Please design the piston for a double-acting air cylinder of 175 mm bore, on air of up to 6 bar. The stroke is 119 mm.

It sits on a step of the rod, 34.9 mm across, over a 20 mm stub that is 46 mm long and threaded M20 from 14 mm above the step. A locknut, 24 mm high, holds it. The stub's end is struck by a stop screw, so it must stay uncovered. At the top of the stroke the cylinder's cap can come as close as 37 mm above the step, apart from a hollow 96 mm across in its middle.

Seals and guide are bought: an O-ring of 167 by 4 mm for the bore, one of 20 by 2 for the stub, and a PTFE strip 9.7 wide and 1.5 thick. Metal must never touch the aluminium bore, although the linkage pushes the rod sideways. 600 a year.

The cap leaves 37 mm, so the piston is 36 mm high. It is cast iron, sand cast and turned, which is cheap and stiff.

The rim uses the whole height, to keep the O-ring and the guide strip apart. In the middle the web is only 18 mm. The dish above it saves weight and sinks the nut, so the stub's end stands clear.

The iron is 174.2 mm across, 0.4 short of the bore all round. The strip lies in a groove with a floor of 171.9 mm and stands 0.35 proud, so it meets the bore first when the rod is pushed sideways. The O-ring's groove has a floor of 168.2 mm, for 15% of squeeze.

The centre bore is 20.1 mm. Its lower end opens to 23.2 mm for the small O-ring, which stops air from leaking along the stub. A 20 degree cone at its mouth lets that ring slide in without being cut.

CAD program (CadQuery, mm):

```python
"""Piston."""

from math import radians, tan
import cadquery as cq

PISTON_D = 175
STUB_D = 20
PISTON_H, PISTON_WEB, DISH_R, GUIDE_W, GUIDE_T = 36, 18, 76, 10, 1.5
PISTON_SEAL = 11
GUIDE_AT = 21
STUB_LEAD = (1.5, 20)  # length and angle of the piston's lead-in for the stub seal
PLUG_D, PISTON_R = PISTON_D - 0.1, PISTON_D / 2 - 0.4
GUIDE_FLOOR = PLUG_D - 2 * GUIDE_T


def disc(d, z0, z1, bore):
    return cq.Workplane("XY", origin=(0, 0, z0)).circle(d / 2).circle(bore / 2).extrude(z1 - z0)


def groove_for(d, z, cord):
    """An O-ring's groove in the round face d, for 15 per cent of squeeze: its floor's diameter and its two walls."""
    return d - 1.7 * cord, z - cord / 2 - 0.25, z + cord / 2 + 0.25


def seal_groove(d, z, cord):
    floor, low, high = groove_for(d, z, cord)
    return disc(d, low, high, floor)


r = STUB_D / 2 + 0.05
lead, angle = STUB_LEAD

piston = (
    cq.Workplane("XZ")
    .polyline([
        (r + 1.55 + lead * tan(radians(angle)), 0),
        (PISTON_R, 0),
        (PISTON_R, PISTON_H),
        (DISH_R, PISTON_H),
        (DISH_R - 4, PISTON_WEB),
        (r, PISTON_WEB),
        (r, 2.6),
        (r + 1.55, 2.6),
        (r + 1.55, lead),
    ])
    .close()
    .revolve(360, (0, 0, 0), (0, 1, 0))
)

# the foot of the dish, then the two outer rims
piston = piston.edges(cq.selectors.RadiusNthSelector(-3)).fillet(3)
piston = piston.edges(cq.selectors.RadiusNthSelector(-1)).chamfer(1)

piston = piston.cut(disc(PISTON_D, GUIDE_AT, GUIDE_AT + GUIDE_W, GUIDE_FLOOR))
piston = piston.cut(seal_groove(PISTON_D, PISTON_SEAL, 4))

result = piston
```
